- A flat black cover that hides the screws and web of a robot's drive wheel.
- It lies in a round recess of the rim, 202 mm across and 9 mm deep.
- The rim supports it on two flat lands in one plane: 192 to 202 mm, and 35 to 44 mm across.
- Screw heads under it end 0.25 mm below that plane.
- A hub cap, pressed into the rim's centre, passes through it with a 35.1 mm spigot, and bears on its outer face out to 72 mm.
- It turns with the wheel at 85 rpm and carries no load, but shoes and door frames knock it.
- Two a robot, 120 a year. It must come off for access to the wheel screws.

Nothing here calls for a shaped part: the lands are flat and lie in one plane. I cut a plain ring from 3 mm black ABS sheet, coloured right through, so a scuff doesn't show a second colour.

The outside is 201 mm, which leaves 0.5 mm all round in the recess. The hole is 35.6 mm, 0.25 mm clear of the spigot each side, so the cap centres itself in the rim and not in the disc.

The cap's shoulder traps the disc against the inner land, and it needs no screws of its own. At 3 mm it lies 6 mm below the recess's edge, where the rim takes most knocks. The flat back stays just clear of the screw heads.

The part in CadQuery (millimetres):

```python
"""Wheel disc."""

import cadquery as cq

SHEET = 3
DISC_D = 201
RIM_BORE = 35

result = cq.Workplane("XY").circle(DISC_D / 2).circle((RIM_BORE + 0.6) / 2).extrude(SHEET)
```
